Four selector switches on the front of a welding table's base need a panel. Heights are from the floor and widths from the base's middle. The panel lies on two legs, which have M6 threads at ±548 mm, 385 and 415 mm high, and whose inner edges are at ±530 mm. A rail flush with the legs' front starts at 455 mm, its edges rounded to a radius of 12 mm; a lower cover ends at 365 mm. Each switch fits a 22.3 mm hole and has a label 38 mm wide, reaching 30 mm above and 19 mm below its axis, and a contact block behind, 36 mm high. Fingers turn the knobs; spatter and dust fall on the front. Yearly need: 40.

A flat sheet closes the gap and carries the switches, so it is laser-cut from 2 mm DC01 and painted, with no bends. It is 1,120 mm wide and starts at 367 mm, 2 mm above the lower cover. Four 6.6 mm holes take the M6 screws.

The switches sit at 406 mm, 82 mm apart. That leaves 44 mm between labels for fingers, and the contact blocks end 31 mm below the rail.

Over its whole width the sheet rises to 470 mm. There it laps 15 mm over the rail, which backs it when a hand pushes; as the rail's edge is round, only the sheet's top 3 mm bear on the flat face. Ends cut down to 433 mm outside the middle 666 mm would still take the screws, but would leave an open slot under the rail on each side, 22 mm high and 197 mm long, where spatter and dust get in behind the switches. At ±530 mm the sheet crosses the welds between rail and legs; the frame's designer is asked to have them ground flush from 455 to 475 mm. The lower edge is free between the legs, so a firm push still makes it give; a folded edge would stiffen it at the cost of a bend.

The model, in CadQuery:

```python
"""Switch panel."""

import cadquery as cq

BOTH = (-1, 1)
CLEAR = {4: 4.5, 5: 5.5, 6: 6.6, 8: 9, 10: 11, 12: 13.5, 16: 17.5}  # ISO 273 medium
SHEET = 2
SWITCH_HOLE = 22.3  # IEC 60947-5-1 panel hole
LEG_X = 570
COVER_INSET, COVER_LAP = 22, 12  # a cover's screws from the leg's middle; its edge beyond them
COVER_X = LEG_X - COVER_INSET
COVER_SEAM = 366
PANEL_TOP = 470
PANEL_ROWS = (385, 415)
SELECTORS = [(82 * (k - 1.5), 406) for k in range(4)]

PANEL_SCREWS = [(s * COVER_X, z) for s in BOTH for z in PANEL_ROWS]

panel = (
    cq.Workplane("XY")
    .center(0, (COVER_SEAM + 1 + PANEL_TOP) / 2)
    .rect(2 * (COVER_X + COVER_LAP), PANEL_TOP - COVER_SEAM - 1)
    .extrude(SHEET)
    .edges("|Z")
    .fillet(3)
)
screw_holes = cq.Workplane("XY").pushPoints(PANEL_SCREWS).circle(CLEAR[6] / 2).extrude(SHEET)
switch_holes = cq.Workplane("XY").pushPoints(SELECTORS).circle(SWITCH_HOLE / 2).extrude(SHEET)

result = panel.cut(screw_holes).cut(switch_holes)
```
